A robot's foot rolls about a fore-and-aft journal, and two push rods move it from the instep. One piece on top of the foot should hold both the journal's front bush and the rods' cross shaft.

Datum: the ankle's centre; x forward, z up. The flanged bush is 12 mm outside and lies on the x axis. Its flange bears on your face at x 13.2, and 11 mm of it goes into the bore. The flange has a root radius that needs a 1 mm chamfer. The shaft is turned to 12.03 mm for a 12 mm bore, lies across the foot at x 41, z −11, and is pressed in.

The foot has a channel 19 mm wide, with its floor at z −25.5 and its front end at x 64. It has M5 screw holes from below at x 19.5 and x 53. In walking, each rod brings up to 1.2 kN at y ±30. Together they lift with 2.4 kN, or twist with 72 N m about x. 200 a year.

Bush and shaft must keep their distance, so both bores are in one piece of 7075-T6, milled from a block in three set-ups and anodised.

It is 18.88 mm wide, so the channel's sides line it up with 0.12 mm of room. A round-topped pillar from x 13.2 to 25.5 holds the bush, with 3.4 mm of wall round it. In front of the pillar the block drops to a low body with the shaft's eye, and ends at x 58. A cutter from the side can't mill the inner corner behind the pillar, at x 25.5, z −7, sharp, so it has a radius of 3.2 mm, like the one at x 32. The bush's bore runs out through it.

The two M5 screws stand on either side of the shaft. A lift of 2.4 kN puts 1.5 kN on the front one and 0.9 kN on the rear one. The 72 N m twist tips the block about its edge, 9.4 mm from the screws: 7.7 kN, shared by the two. Their threads end below the bush's bore and beside the eye, so neither bore is broken into.

The model, in build123d:

```python
"""Instep block. Front bearing of the roll axis, with the eye for the rods' shaft."""

import math
from dataclasses import dataclass, replace
from build123d import *

LEAD_IN = 0.5
X = Vector(1, 0, 0)
Y = Vector(0, 1, 0)
Z = Vector(0, 0, 1)
HERE = Location()


def spot(at, z=Z, x=None):
    """A place at a point, with its own z and x directions."""
    return Location(Plane(at, x_dir=x, z_dir=z))


def closed(runs):
    """The face inside a chain of corners (one point) and arcs (three points), joined by straight lines."""
    edges = []
    for run, following in zip(runs, runs[1:] + runs[:1]):
        if len(run) == 3:
            edges.append(Edge.make_three_point_arc(*run))
        if (following[0] - run[-1]).length > 1e-6:
            edges.append(Edge.make_line(run[-1], following[0]))
    return Face(Wire(edges))


def outline(*corners):
    """A polygon through corners (u, v), or (u, v, radius) where it is rounded."""
    points, runs = [Vector(*c[:2]) for c in corners], []
    for k, (p, corner) in enumerate(zip(points, corners)):
        if len(corner) < 3 or not corner[2]:
            runs.append([p])
            continue
        back, on = (points[k - 1] - p).normalized(), (points[(k + 1) % len(points)] - p).normalized()
        half, r = math.acos(back.dot(on)) / 2, corner[2]
        runs.append([p + back * r / math.tan(half), p + (back + on).normalized() * (r / math.sin(half) - r), p + on * r / math.tan(half)])
    return closed(runs)


def even_in_u(*half):
    return outline(*half, *((-c[0], *c[1:]) for c in reversed(half)))


ACROSS = {"x": (Plane.YZ, X), "y": (Plane.XZ, Y), "z": (Plane.XY, Z)}


def laid(axis, sketch, level, place):
    plane, way = ACROSS[axis]
    return [face.moved(place * Pos(way * level) * plane.location) for face in (sketch if isinstance(sketch, list) else [sketch])]


def heading(place, way):
    return (place * Pos(way)).position - place.position


def pad(axis, sketch, a, b, place=HERE, mode=Mode.ADD):
    """Extrudes one sketch or several along an axis from a to b."""
    extrude(laid(axis, sketch, min(a, b), place), abs(b - a), dir=heading(place, ACROSS[axis][1]), mode=mode)


def chamfered(profile):
    """A turned profile of corners (diameter, z) or (diameter, z, chamfer), as points (radius, z)."""
    points, out = [Vector(c[0] / 2, c[1]) for c in profile], []
    for k, (p, corner) in enumerate(zip(points, profile)):
        ends = [p + (q - p).normalized() * corner[2] for q in (points[k - 1], points[(k + 1) % len(points)])] if len(corner) > 2 else [p]
        out += [(e.X, e.Y) for e in ends]
    return out


def half_section(profile):
    return outline(*chamfered(profile)).moved(Plane.XZ.location)


def turned(profile):
    return Solid.revolve(half_section(profile), 360, Axis.Z)


def drill(places, *steps):
    """Stepped holes along the z of each place, through corners (diameter, z)."""
    tool = turned([(0, steps[0][1]), *steps, (0, steps[-1][1])])
    add([tool.moved(place) for place in places], mode=Mode.SUBTRACT)


def seat(place, d, depth, lead_in=LEAD_IN):
    """A fitting bore with its lead-in, from the place along its z."""
    drill([place], *([(d + 2 * lead_in, 0)] if lead_in else []), (d, lead_in), (d, depth))


THREADS = {2: (0.4, 1.6, 2.4, 4.3, 3.8, 1.5), 2.5: (0.45, 2.05, 2.9, 5, 4.5, 2), 3: (0.5, 2.5, 3.4, 6, 5.5, 2.5),
           4: (0.7, 3.3, 4.5, 8, 7, 3), 5: (0.8, 4.2, 5.5, 9.5, 8.5, 4), 6: (1, 5, 6.6, 11, 10, 5),
           8: (1.25, 6.8, 9, 15, 13, 6), 10: (1.5, 8.5, 11, 18, 16, 8), 22: (1, 21, 22.4),
           2.2: (0.8, 1.7, 2.6, 4.8, 4.2, 0), 2.9: (1.1, 2.3, 3.4, 6.5, 5.5, 0)}


@dataclass(frozen=True)
class Screws:
    """A set of like screws. Each place lies on the face between the two pieces, its z toward the head; grip is what the head clamps."""
    size: float
    length: float
    grip: float
    places: tuple

    def at(self, place):
        return replace(self, places=tuple(place * p for p in self.places))

    @property
    def forming(self):
        return not THREADS[self.size][5]

    @property
    def depth(self):
        return math.ceil(self.length - self.grip + 1.5 * THREADS[self.size][0])

    @property
    def threads(self):
        """The tapped holes as data: size, pitch and both ends."""
        return [thread(False, self.size, p.position, (p * Pos(0, 0, -self.depth)).position) for p in self.places]


def triple(v):
    return [round(c, 4) for c in Vector(v)]


def thread(male, size, start, end):
    return {"male": male, "d": size, "pitch": THREADS[size][0], "from": triple(start), "to": triple(end)}


def screws(size, length, grip, way, points):
    return Screws(size, length, grip, tuple(spot(p, way) for p in points))


def tap(s, through=0):
    """Tapped holes, blind with their core hole or through a wall; pilot holes for thread-forming screws."""
    pitch, core = THREADS[s.size][:2]
    if s.forming:
        drill(s.places, (core, 0), (core, -s.depth))
    elif through:
        drill(s.places, (s.size, 0), (s.size, -through))
    else:
        drill(s.places, (s.size, 0), (s.size, -s.depth), (core, -s.depth), (core, -s.depth - 2 * pitch))


BLOCK_GAP = 13.2
JOURNAL = 10
THRUST_ROOT = 1  # the chamfer that clears the radius under the bush's flange
INSTEP = (41, -11)
INSTEP_D = 12
FOOT_TOP = -24
CHANNEL_HALF, CHANNEL_FLOOR = 9.5, FOOT_TOP - 1.5  # the foot's channel, which lines up the block
INSTEP_HALF = CHANNEL_HALF - 0.06
TOE_BLOCK_SCREWS = screws(5, 16, 6, -Z, [(x, 0, CHANNEL_FLOOR) for x in (19.5, 53)])


def ankle_pillar(end, half):
    pad("x", even_in_u((half, CHANNEL_FLOOR), (half, half, 9.4)), end * BLOCK_GAP, end * 25.5)
    seat(spot((end * BLOCK_GAP, 0, 0), X * end), JOURNAL + 2, 14, THRUST_ROOT)


(x, z), half = INSTEP, INSTEP_HALF
with BuildPart() as part:
    pad("y", outline((25.5, CHANNEL_FLOOR), (x + 17, CHANNEL_FLOOR), (x + 17, z + 4, 4), (x + 3, z + 8.5, 8), (x - 3, z + 8.5, 8), (x - 9, -7, 3.2), (25.5, -7, 3.2), (25.5, -3.8)), -half, half)
    ankle_pillar(1, half)  # after the body, so that its bore runs out through the radius behind it
    seat(spot((x, half, z), -Y), INSTEP_D, 2 * half)
    tap(TOE_BLOCK_SCREWS)

result = part.part
```
